Each end of an oven conveyor's drive shaft turns in a flanged bronze bush. The bush body is 16 mm in diameter and 7 mm long; its flange is 22 × 3 mm. Design the block that holds it against the inside of the rail.

With the shaft's axis as datum, and x toward the conveyor's end:
- The rail's web is 1.2 mm sheet, doubled at the rear. It has holes for M5 × 10 screws, put in from outside, at x = −41 and +17 mm, both 8 mm above the axis.
- A cross tube starts at x = 33 mm.
- The rail's foot is 27.8 mm below the axis.
- The belt turns round the shaft, with its edge 18.7 mm from the web.

When the belt jams, chain and belt together can load one bush with 550 N. The air is warm, with crumbs in it. 1,200 a year, the same part at both ends of the shaft.

The rail's sheet is too thin to hold a bush or a thread, so the block supplies depth for both. Stock 6061-T6 aluminium bar, 38.1 × 12.7 mm, is already the right section. It only needs sawing to 76 mm, drilling, reaming and tapping, which is quick in aluminium.

At 12.7 mm thick it takes the whole bush body and stays 6 mm clear of the belt's edge. The 16 mm seat goes right through, so it can be reamed in one pass and the bush pressed in from the inner face. The shaft lies at mid-height, so the block reaches 19 mm up and down and clears the foot by nearly 9 mm.

The two M5 holes, 58 mm apart, match the rail's. The block is centred on them, not on the shaft: it runs from x = −50 to +26 mm and ends 7 mm short of the cross tube. A 10 mm screw through doubled sheet still has 7.6 mm of thread in the aluminium, one and a half diameters.

All holes go through, so one part fits either side.

The model, in OpenSCAD:

```openscad
// Bearing block.

$fn = 96;

BLOCK_T = 12.7;
BLOCK_H = 38.1;
BLOCK_R = 1.5;
BLOCK_L = 76;
BLOCK_SCREWS = [[-41, 8], [17, 8]];
BUSH_D = 16;
BLOCK_MIDDLE = (BLOCK_SCREWS[0][0] + BLOCK_SCREWS[1][0]) / 2;
SCREW_D = 5;
eps = 0.01;

module flat_bar(length) {
    rotate([90, 0, 90])
        linear_extrude(height = length, center = true)
            offset(r = BLOCK_R)
                offset(delta = -BLOCK_R)
                    square([BLOCK_H, BLOCK_T], center = true);
}

module hole(d) {
    cylinder(d = d, h = BLOCK_T + 2 * eps, center = true);
}

difference() {
    translate([BLOCK_MIDDLE, 0, 0])
        flat_bar(BLOCK_L);
    hole(BUSH_D);
    for (p = BLOCK_SCREWS)
        translate(p)
            hole(SCREW_D);
}
```
